Upper part of a drone's plug-in battery, permanently closed; 3,000 a year. Datum: the joint with the lower case, at mid-length; y runs aft, z up.

- Case rim: 44.8 × 124.6 mm outside, corner radius 2.6, wall 1.2.
- The battery slides into a bay 45.2 mm wide at the joint, with a ceiling at z 9.
- Cells: 41 × 94 mm, centred at y −5.7, top at z 5.5. Two 3 mm foam strips on top must stay squeezed yet let the cells swell.
- Circuit board: upright, 40 mm wide, from y −56.9 to −55.7, top at z 5.5; hold its upper corners.
- Centred on the joint: a 23 × 6.4 mm socket in the front wall, an 8 mm button in the rear wall, and a 10 × 9 mm sliding latch in each side at y 48.8.
- Each latch reaches in to x 11. Its 5 mm spring needs a seat at x 9 for 4 N.
- Must not feed a flame.

A lid over lithium cells calls for a flame-retardant grade, so it is moulded in PC-ABS V0 and welded to the case, which needs no screws inside the narrow bay.

It stands 8.8 mm above the joint, and the weld's film of up to 0.08 mm lifts it to 0.12 mm under the bay's ceiling. With a 1.2 mm top, 2.1 to 2.2 mm remains over the cells: the 3 mm foam is squeezed by at least 0.8 mm and can give further as they swell. The sides lean 0.6° for release.

Eight small tongues reach 1.6 mm into the case and locate the lid for welding. A flat rim would give an ultrasonic weld nothing to melt first and would bond only in patches, so a ridge 0.3 mm high and 0.6 mm wide runs along its middle. It ends 0.5 mm short of each notch, to keep the melt off the latches. Its section of 0.096 mm², spread over the 1.2 mm rim, makes a film 0.08 mm thick. Socket, button and latches lie on the joint, so each half has only an open notch and the tool needs no side cores. The socket's notch narrows by 4° a side, so that the tool closes cleanly there.

A 1 mm wall round each latch makes a pocket that guides it and seats its spring at x 9. Two pairs of ribs form slots about 1.4 mm wide for the 1.2 mm board. Inside corners are rounded, and the outer top edge follows at 1.8 mm.

The part in build123d (millimetres):

```python
"""Battery lid, drawn where it sits in the drone: the brief's datum lies at x 0, y -12.3, z 61."""

import math
from build123d import *

WALL = 1.5
DRAFT = 1.0
COVE = WALL / 2  # only the default radius in coved(); this part gives its own
PACK_HALF, PACK_Y, PACK_Z, PACK_SPLIT, PACK_WALL = 22.4, (-74.6, 50), (31.3, 69.8), 61, 1.2
PACK_COVE, PACK_CORNER, PACK_RIB = PACK_WALL / 2, 1, 1  # inside radii at the floor and between upright walls; the walls round each latch
PACK_BOARD, PACK_BOARD_Y, PACK_BOARD_T = (40, 34), -68, 1.2
LATCH_Y = 36.5
LATCH_BUTTON = (10, 9)
LATCH_RIB = 9
LATCH_PLAY = 0.15
WELD_RIDGE = (0.6, 0.3)  # width, height
SUB = Mode.SUBTRACT
UP = (0, 0, 1)


def tan(degrees):
    return math.tan(math.radians(degrees))


def both(spots):
    """Each spot on the left, then its twin on the right."""
    return [(side * x, *rest) for x, *rest in spots for side in (1, -1)]


def twin(shape):
    return [shape, shape.mirror(Plane.YZ)]


def inset(corners, by):
    """A clockwise polygon with every side moved inward."""
    moved = []
    for before, (u, v, *rest), after in zip(corners[-1:] + corners, corners, corners[1:] + corners[:1]):
        a, b = Vector(v - before[1], before[0] - u).normalized(), Vector(after[1] - v, u - after[0]).normalized()
        shift = (a + b) * (by / (1 + a.dot(b)))
        moved.append((u + shift.X, v + shift.Y, *rest))
    return moved


def peg(at, way, d, length, draft=0):
    """A round boss or hole, d across at its start and narrower by its draft further on."""
    plane = Plane(at, z_dir=way)
    return Solid.make_cone(d / 2, d / 2 - length * tan(draft), length, plane) if draft else Solid.make_cylinder(d / 2, length, plane)


def pad(plane, w, h, r, length, draft=0):
    """A rounded rectangle that rises from the plane with draft; a negative length sinks it."""
    wires = []
    for z in (0, length):
        less = abs(z) * tan(draft)
        wire = Wire.make_rect(w - 2 * less, h - 2 * less)
        wires.append(plane.offset(z).location * (wire.fillet_2d(max(r - less, 0.1), wire.vertices()) if r else wire))
    return Solid.make_loft(wires, True) if draft else Solid.extrude(Face(wires[0]), plane.z_dir * length)


def coved(room, end, radius=COVE):
    """A room to be cut from a moulding, with the edges of its floor (0) or its ceiling (-1) rounded."""
    return room.fillet(radius, room.edges().group_by(Axis.Z)[end])


def prism(plane, corners, start, end, draft=0):
    """A polygon on the plane, from start to end along its normal. With draft it must run clockwise."""
    wires = [plane.offset(z).location * Wire.make_polygon([c[:2] for c in inset(corners, abs(z - start) * tan(draft))]) for z in (start, end)]
    return Solid.make_loft(wires, True) if draft else Solid.extrude(Face(wires[0]), plane.z_dir * (end - start))


def level(x, y, z):
    return Plane((x, y, z), x_dir=(1, 0, 0), z_dir=UP)


def facing(x, y, z, way):
    """A plane whose normal is way (along x or y) and whose own y is up."""
    return Plane((x, y, z), x_dir=Vector(UP).cross(Vector(way)), z_dir=way)


PACK_MIDDLE, PACK_LENGTH = sum(PACK_Y) / 2, PACK_Y[1] - PACK_Y[0]
LATCH_SEAT = PACK_HALF - PACK_WALL
SOCKET = (23, 6.4)


def pack_notches():
    """Half of each opening lies in the case, half in the lid: the latches, the socket and the button."""
    latches = twin(pad(facing(20, LATCH_Y, PACK_SPLIT, (1, 0, 0)), LATCH_BUTTON[0] + 2 * LATCH_PLAY, LATCH_BUTTON[1] + 2 * LATCH_PLAY, 4 + LATCH_PLAY, 26))
    x, z = SOCKET[0] / 2 + 0.1, SOCKET[1] / 2 + 0.15
    socket = [(x, z), (x + z * tan(4), 0), (x, -z), (-x, -z), (-x - z * tan(4), 0), (-x, z)]
    return [*latches, prism(facing(0, PACK_Y[0] + 2, PACK_SPLIT, (0, -1, 0)), socket, 0, 25), peg((0, PACK_Y[1] - 2, PACK_SPLIT), (0, 1, 0), 8.1, 25)]


def pack_rooms(way):
    """At the split, facing up or down: the room for cells and board, and a pocket for each latch, whose walls seat its spring and guide its skirt."""
    length, width = LATCH_SEAT - LATCH_RIB, LATCH_BUTTON[0] + 2 * LATCH_PLAY + 0.1
    with BuildSketch() as rooms:
        with Locations((0, PACK_MIDDLE)):
            RectangleRounded(2 * LATCH_SEAT, PACK_LENGTH - 2 * PACK_WALL, 1.4)
        with Locations(*both([(LATCH_SEAT, LATCH_Y)])):
            RectangleRounded(2 * (length + PACK_RIB), width + 2 * PACK_RIB, PACK_CORNER + PACK_RIB, mode=SUB)
        fillet([v for v in rooms.vertices() if abs(v.X) > LATCH_SEAT - 0.01 and abs(v.Y - LATCH_Y) < width / 2 + PACK_RIB + 0.01], PACK_CORNER)
        with Locations(*both([(LATCH_RIB + length / 2, LATCH_Y)])):
            RectangleRounded(length, width, PACK_CORNER)
    return [Pos(0, 0, PACK_SPLIT) * (face if way > 0 else -face) for face in rooms.faces()]


def pack_half(far):
    """One half of the case, from the split to its floor or ceiling at z = far."""
    depth = far - PACK_SPLIT
    way, end = (-1, 0) if depth < 0 else (1, -1)
    split = level(0, PACK_MIDDLE, PACK_SPLIT)
    with BuildPart() as half:
        add(pad(split, 2 * PACK_HALF, PACK_LENGTH, 2.6, depth, 0.6))
        fillet(half.edges().group_by(Axis.Z)[end], PACK_COVE + PACK_WALL)
        add([coved(Solid.extrude_taper(room, (0, 0, depth - way * PACK_WALL), 0.6), end, PACK_COVE) for room in pack_rooms(way)], mode=SUB)
        for y in (PACK_BOARD_Y + 0.7, PACK_BOARD_Y - PACK_BOARD_T - 0.7):  # slots for the board
            add(twin(pad(level(PACK_BOARD[0] / 2 + 0.2, y, far - way * 0.6), 2.4, 1.25, 0, -way * 6, DRAFT)))
        add(pack_notches(), mode=SUB)
    return half.part


with BuildPart() as lid:
    add(pack_half(PACK_Z[1]))
    # tongues that locate it in the case for the weld
    spots = [(x, y, 1.1, 2) for x, y in both([(LATCH_SEAT - 0.62, PACK_Y[0] + 3.6), (LATCH_SEAT - 0.62, PACK_Y[1] - 4)])]
    spots += [(x, y, 3, 1.1) for x, y in both([(16.5, PACK_Y[0] + PACK_WALL + 0.62), (16, PACK_Y[1] - PACK_WALL - 0.62)])]
    for x, y, w, h in spots:
        add([pad(level(x, y, PACK_SPLIT), w + 0.3 * (w < h), h + 0.3 * (h < w), 0, PACK_Z[1] - PACK_SPLIT - 0.6, -0.6), pad(level(x, y, PACK_SPLIT), w, h, 0, -1.6, DRAFT)])
    # the ridge that melts in the weld, along the middle of the rim; it ends 0.5 short of each notch, to keep the melt off the latches
    rim, (width, height) = level(0, PACK_MIDDLE, PACK_SPLIT), WELD_RIDGE
    outside, inside = (pad(rim, 2 * PACK_HALF - PACK_WALL + way * width, PACK_LENGTH - PACK_WALL + way * width, 2 + way * width / 2, -height, way * 43) for way in (1, -1))
    gaps = both([(PACK_HALF, LATCH_Y, 4, LATCH_BUTTON[0] + 2 * LATCH_PLAY + 1)]) + [(0, PACK_Y[0], SOCKET[0] + 1.7, 4), (0, PACK_Y[1], 9.1, 4)]
    add(outside - [inside, *(pad(level(x, y, PACK_SPLIT + 1), w, h, 0, -2) for x, y, w, h in gaps)])

result = lid.part
```
